Housing that swings on a robot's forearm and carries the tool drive. Datum: wrist centre, X to the tool, Y the swing axis; mm.
- Swing reducer: face y -76, spigot 150 x 10, body 142 to y -56; M6 at radius 84, ±8, ±45, ±75, ±105, ±135, ±160, ±173.3° from X.
- Opposite bearing: 68 outside, y 53 to 65.
- Gear cartridge: axis x 90, along Y; seat 45, flange 67 on y 42, four M5 on 56. Gears below need 43, to y -22.
- Tool reducer: face x 132, spigot 100 x 5, body 80 to x 119; eight M6 at radius 61, 13° either side of the diagonals.
- Gear cover, y 66: M5 at x -29, z ±29; x 20, 62, 102, z ±41. Idler stud 16 at x 45.
- Zero block, y -76: M5 at x 110, 123; 4 mm dowels (106, -11), (126, 11).
- Forearm: head y -50 to 42, radius 55 to y -28, 47 from y -16; tube radius 40, its nose 38, ending 43 past the swing axis. 4 mm zero hole at swing 0: x 0, y 36, z 47. Swing ±125°.
- 1,029 N m peak; grease changed unopened.
- 400 yearly.

Two cheeks must straddle the forearm's head and meet in a drum for the tool reducer. That is a hollow fork with thick seats, so it is sand-cast in A356, which keeps weight off the arm, with the cheeks upright in a core. It is then machined from three sides, and drilled from two more in a jig.

The cheeks stand at y -54 and 46, 4 mm clear of the head. The near one is 22 mm thick, so its M6 threads, 16 deep, stay blind. At the peak they pass 1,029 / 0.084 = 12.3 kN, or 0.9 kN a screw.

The drum has a radius of 72 mm, 11 mm more than the tool reducer's screw circle. Its back is a cone from radius 36 to 72. At 125 degrees the cone passes the forearm by about 5 mm, where a square back would cut into it.

The cartridge's bore goes on at 45 mm to y -24 as the gear room. Two M10 ports on opposite sides of the drum let grease in and out.

CAD program (build123d, mm):

```python
"""Wrist body."""

import math
from typing import NamedTuple
from build123d import *

PITCH = {3: 0.5, 4: 0.7, 5: 0.8, 6: 1, 8: 1.25, 10: 1.5, 12: 1.75, 16: 2, 20: 2.5}  # ISO 261
CLEARANCE = {3: 3.4, 4: 4.5, 5: 5.5, 6: 6.6, 8: 9, 10: 11, 12: 13.5, 16: 17.5, 20: 22}  # ISO 273
COUNTERBORE = {5: 10, 6: 11, 8: 14.5, 10: 18, 12: 20, 16: 26}
BEARINGS = {"6001": (12, 28, 8), "6005": (25, 47, 12), "6903": (17, 30, 7), "6909": (45, 68, 12), "6910": (50, 72, 12)}  # ISO 15
SIDES = {"+X": (1, 0, 0), "-X": (-1, 0, 0), "+Y": (0, 1, 0), "-Y": (0, -1, 0), "+Z": (0, 0, 1), "-Z": (0, 0, -1)}
CENTRE = ((0, 0),)
STOCK = 4
LEAD_IN = 0.6
PRESS = 0.02  # interference of a bearing in aluminium
SEATS = {name: outside - PRESS for name, (_, outside, _) in BEARINGS.items()}
ZERO_MARK = 4


def polar(radius, angle, centre=(0, 0)):
    return centre[0] + radius * math.cos(math.radians(angle)), centre[1] + radius * math.sin(math.radians(angle))


def circle(d, count, start=0, centre=(0, 0)):
    return tuple(polar(d / 2, start + 360 * k / count, centre) for k in range(count))


def grid(us, vs):
    return tuple((u, v) for u in us for v in vs)


def sign(side):
    return 1 if side[0] == "+" else -1


def point(side, at, spot=(0, 0)):
    """A spot is (y, z) on an X side, (x, z) on a Y side and (x, y) on a Z side."""
    u, v = spot
    return {"X": (at, u, v), "Y": (u, at, v), "Z": (u, v, at)}[side[1]]


def plane(side, at=0, spot=(0, 0)):
    return Plane(point(side, at, spot), x_dir=(0, 1, 0) if side[1] == "X" else (1, 0, 0), z_dir=SIDES[side])


def place(side, at=0, spot=(0, 0), spin=0):
    return plane(side, at, spot).location * Rot(0, 0, spin)


class Cut(NamedTuple):
    """Round features sunk from one side. kind: drill, tap, ream, spot (flat floor), pocket, or seat (a fit with a lead-in)."""
    kind: str
    side: str
    at: float
    spots: tuple
    d: float
    depth: float
    through: bool = False

    @property
    def drilled(self):
        """Diameter and full depth of the drill that goes first."""
        if self.kind == "tap":
            return round(self.d - PITCH[self.d] + 0.01, 1), self.depth + (0 if self.through else 2 * PITCH[self.d])
        stock, beyond = (0.1, 0.6) if self.d <= 4 else (0.2, 2) if self.d <= 13 else (0.5, 2)
        return (self.d - stock, self.depth + (0 if self.through else beyond)) if self.kind == "ream" else (self.d, self.depth)

    def passage(self, depth):
        """The tap drill's hole, carried on into the room behind."""
        return self._replace(kind="drill", d=self.drilled[0], depth=depth, through=True)

    @property
    def threads(self):
        return [{"male": False, "d": self.d, "pitch": PITCH[self.d], "from": point(self.side, self.at, s),
                 "to": point(self.side, self.at - sign(self.side) * self.depth, s)} for s in self.spots]


class Facing(NamedTuple):
    """A face milled flat between two corner spots."""
    side: str
    at: float
    low: tuple
    high: tuple
    stock: float = 10


class Bolts(NamedTuple):
    """A bolted joint. at: the joint face; side: toward the heads; wall: the thickness of a wall that is tapped through."""
    side: str
    at: float
    spots: tuple
    size: int
    grip: float
    length: float
    sink: float = 0
    wall: float = 0

    def level(self, height):
        return self.at + sign(self.side) * height

    def on(self, side, at):
        return self._replace(side=side, at=at)

    @property
    def holes(self):
        return Cut("drill", self.side, self.level(self.grip), self.spots, CLEARANCE[self.size], self.grip, True)

    @property
    def sinks(self):
        return Cut("spot", self.side, self.level(self.grip + self.sink), self.spots, COUNTERBORE[self.size], self.sink)

    @property
    def tapped(self):
        depth = self.wall or math.ceil(self.length - self.grip + 1.5 * PITCH[self.size])
        return Cut("tap", self.side, self.at, self.spots, self.size, depth, bool(self.wall))

    @property
    def seats(self):
        return [place(self.side, self.level(self.grip), s) for s in self.spots]


class Reducer(NamedTuple):
    """Cycloidal reducer: the seat of its case at z = 0. Pairs are (diameter, height from that seat); spigot, back and core lie behind it."""
    name: str
    ratio: float
    flange: tuple
    spigot: tuple
    back: tuple
    nose: tuple
    output: tuple
    head: float
    core: tuple
    bore: float
    grams: tuple


BEND_RV = Reducer("cycloidal reducer size 42, 51:1, 412 N m", 51, (190, 10), (150, 10), (142, 20), (140, 22), (114, 26), 12, (110, 26), 36, (2800, 3100))
TWIST_RV = Reducer("compact cycloidal reducer size 25, 41:1, 245 N m", 41, (140, 14), (100, 5), (80, 13), (108, 26), (96, 28), 20, (66, 7), 22, (1500, 1200))
PORT = 10
PORT_THREAD = 14
HEAD_FAR = 42
CARTRIDGE_FLANGE = (67, 5)
CARTRIDGE_SCREWS = Bolts("+Y", HEAD_FAR, circle(56, 4, 45), 5, CARTRIDGE_FLANGE[1], 12)
NEAR_CHEEK, FAR_CHEEK, CHEEK_RADIUS = (-76, -54), (46, 66), 95
LAST_SHAFT, TWIST_SEAT, TWIST_DRUM = 90, 132, (72, 103)  # the drum's radius and rear
SIDE_COVER = [(-49, -49, 48), (131, -49, 22), (131, 49, 22), (-49, 49, 48)]
BEND_CASE = Bolts("-Y", NEAR_CHEEK[0], tuple(polar(84, a) for a in (-8, 8, 45, 75, 105, 135, 160, 173.3, 186.7, 200, 225, 255, 285, 315)), 6, 21, 35, sink=13)
TWIST_CASE = Bolts("+X", TWIST_SEAT, tuple(polar(61, a + 90 * k) for k in range(4) for a in (32, 58)), 6, TWIST_RV.flange[1], 25)
LAST_CARTRIDGE_SCREWS = CARTRIDGE_SCREWS._replace(spots=circle(56, 4, 45, (LAST_SHAFT, 0)))
SIDE_COVER_SCREWS = Bolts("+Y", FAR_CHEEK[1], (*grid((-29,), (-29, 29)), *grid((20, 62, 102), (-41, 41))), 5, 17, 25, sink=10)
IDLER_STUD, IDLER_WASHER = 16, (6.4, 16, 1.6)
IDLER_SCREW = Bolts("+Y", FAR_CHEEK[1] - 4, ((LAST_SHAFT / 2, 0),), 6, IDLER_STUD + IDLER_WASHER[2], 25)
TWIST_PORTS = [Cut("tap", side, sign(side) * TWIST_DRUM[0], ((112, 0),), PORT, PORT_THREAD) for side in ("+Z", "-Z")]  # grease in and out, across the last mitre gears
BEND_ZERO = Cut("ream", "+Z", SIDE_COVER[2][1], ((0, FAR_CHEEK[0] + 6),), ZERO_MARK, 6)  # beside the hole in the forearm's head at bend 0, for a gauge with two pins
WRIST_JIG_CUTS = [*[cut for port in TWIST_PORTS for cut in (port.passage(50), port)], BEND_ZERO]
TWIST_POINTER = (68, 35, 12)
TWIST_POINTER_SCREWS = Bolts("-Y", NEAR_CHEEK[0], grid((110, 123), (0,)), 5, 6.5, 16, sink=5.5)
TWIST_POINTER_DOWEL = (4, 20)  # two, m6 in H7, hold the zero block's pin hole within 0.015, which is 0.02 degrees
TWIST_POINTER_DOWELS = Cut("ream", "-Y", NEAR_CHEEK[0], ((106, -11), (126, 11)), TWIST_POINTER_DOWEL[0], TWIST_POINTER_DOWEL[1] - TWIST_POINTER[2])
WRIST_CUTS = [
    Facing("-Y", NEAR_CHEEK[0], (-100, -100), (140, 100)),
    Cut("seat", "-Y", NEAR_CHEEK[0], CENTRE, BEND_RV.spigot[0], NEAR_CHEEK[1] - NEAR_CHEEK[0] - 1), BEND_CASE.tapped._replace(depth=16), TWIST_POINTER_SCREWS.tapped, TWIST_POINTER_DOWELS,
    Facing("+Y", FAR_CHEEK[1], (-55, -55), (145, 55)),
    Cut("seat", "+Y", FAR_CHEEK[1], CENTRE, SEATS["6909"], FAR_CHEEK[1] - FAR_CHEEK[0], True),
    Cut("pocket", "+Y", FAR_CHEEK[1], ((LAST_SHAFT, 0),), CARTRIDGE_FLANGE[0] + 1, FAR_CHEEK[1] - HEAD_FAR),
    Cut("seat", "+Y", HEAD_FAR, ((LAST_SHAFT, 0),), BEARINGS["6909"][0], HEAD_FAR + 24), LAST_CARTRIDGE_SCREWS.tapped,
    Cut("seat", "+Y", FAR_CHEEK[1], IDLER_SCREW.spots, 16, 4), IDLER_SCREW.tapped, SIDE_COVER_SCREWS.tapped,
    Facing("+X", TWIST_SEAT, (-80, -80), (80, 80)),
    Cut("seat", "+X", TWIST_SEAT, CENTRE, TWIST_RV.spigot[0], 6), Cut("pocket", "+X", TWIST_SEAT - 6, CENTRE, TWIST_RV.back[0] + 1, 8),
    Cut("pocket", "+X", TWIST_SEAT - 14, CENTRE, 47, 20), TWIST_CASE.tapped]


def outline(corners, on=Plane.XY):
    """A closed sketch through corners (u, v), or (u, v, radius) where it is rounded."""
    with BuildSketch() as sketch:
        Polygon(*[c[:2] for c in corners], align=None)
        for u, v, radius in (c for c in corners if len(c) > 2):
            fillet(sketch.vertices().sort_by_distance((u, v, 0))[0], radius)
    return on * sketch.face()


def spin(profile, axis="Z", spot=(0, 0), mode=Mode.ADD):
    """Revolves a profile (r, position along the axis) about the axis through spot."""
    frame = plane("+" + axis, 0, spot)
    section = outline(profile, Plane(frame.origin, x_dir=frame.x_dir, z_dir=-frame.y_dir))
    return revolve(section, Axis(frame.origin, frame.z_dir), mode=mode)


def rod(d, start, end, axis="Z", spot=(0, 0), bore=0, mode=Mode.ADD):
    return spin([(bore / 2, start), (d / 2, start), (d / 2, end), (bore / 2, end)], axis, spot, mode)


def sketch_plane(axis, at):
    return {"X": Plane.YZ.offset(at), "Y": Plane.XZ.offset(-at), "Z": Plane.XY.offset(at)}[axis]


def prism(corners, start, end, axis="Z", mode=Mode.ADD):
    return extrude(outline(corners, sketch_plane(axis, start)), end - start, dir=SIDES["+" + axis], mode=mode)


def blend(part, radius):
    """Fillets the last feature into the casting."""
    fillet(part.edges(Select.NEW), radius)


def machine(*cuts):
    """Takes faces, seats and holes off the part being built."""
    cutters = []
    for cut in cuts:
        if isinstance(cut, Facing):
            (u0, v0), (u1, v1) = cut.low, cut.high
            cutters.append(prism([(u0, v0), (u1, v0), (u1, v1), (u0, v1)], cut.at, cut.at + sign(cut.side) * cut.stock, cut.side[1], Mode.PRIVATE))
            continue
        r, lead, (drill, deep) = cut.d / 2, LEAD_IN * (cut.kind == "seat"), cut.drilled
        profile = [(0, 0), *([(r + lead, 0)] if lead else []), (r, -lead), (r, -cut.depth)]
        if deep > cut.depth:
            profile += [(drill / 2, -cut.depth), (drill / 2, -deep), (0, -deep - drill / 2 * math.tan(math.radians(20)))]
        else:
            profile += [(0, -cut.depth)]
        cutter = spin(profile, mode=Mode.PRIVATE).solid()
        cutters += [place(cut.side, cut.at, spot) * cutter for spot in cut.spots]
    if cutters:
        add(cutters, mode=Mode.SUBTRACT)


def wrist_body_skin():
    radius, rear = TWIST_DRUM
    end = TWIST_SEAT + STOCK
    with BuildPart() as part:
        spin([(0, NEAR_CHEEK[0] - STOCK), (CHEEK_RADIUS, NEAR_CHEEK[0] - STOCK), (CHEEK_RADIUS, NEAR_CHEEK[1], 4), (0, NEAR_CHEEK[1])], "Y")
        prism([(45, -82), (105, -56, 40), (end, -30), (end, 30), (105, 56, 40), (45, 82)], NEAR_CHEEK[0] - STOCK, NEAR_CHEEK[1], "Y")
        prism([SIDE_COVER[0], (end, SIDE_COVER[1][1], 10), (end, SIDE_COVER[2][1], 10), SIDE_COVER[3]], FAR_CHEEK[0], FAR_CHEEK[1] + STOCK, "Y")
        spin([(0, rear - 22), (36, rear - 22, 10), (radius, rear + 2, 12), (radius, end), (0, end)], "X")
        spin([(0, -40), (31, -40, 10), (31, 18, 6), (37, 26, 4), (37, FAR_CHEEK[0] + 2), (0, FAR_CHEEK[0] + 2)], "Y", (LAST_SHAFT, 0))
        blend(part, 8)
    return part.part


def wrist_body_rooms():
    with BuildPart() as part:
        rod(BEND_RV.spigot[0] - 6, NEAR_CHEEK[0] - 10, NEAR_CHEEK[1] + 2, "Y")
        rod(BEARINGS["6909"][1] - 6, FAR_CHEEK[0] - 2, FAR_CHEEK[1] + 10, "Y")
        spin([(0, -20), (19, -20, 5), (19, HEAD_FAR + 3), (31, HEAD_FAR + 3, 3), (31, FAR_CHEEK[1] + 10), (0, FAR_CHEEK[1] + 10)], "Y", (LAST_SHAFT, 0))
        spin([(0, LAST_SHAFT + 10), (20, LAST_SHAFT + 10), (20, TWIST_SEAT - 11), (37, TWIST_SEAT - 11, 3), (37, TWIST_SEAT + 10), (0, TWIST_SEAT + 10)], "X")
    return part.part


with BuildPart() as part:
    add(wrist_body_skin())
    add(wrist_body_rooms(), mode=Mode.SUBTRACT)
    machine(*WRIST_CUTS, *WRIST_JIG_CUTS)

result = part.part
```
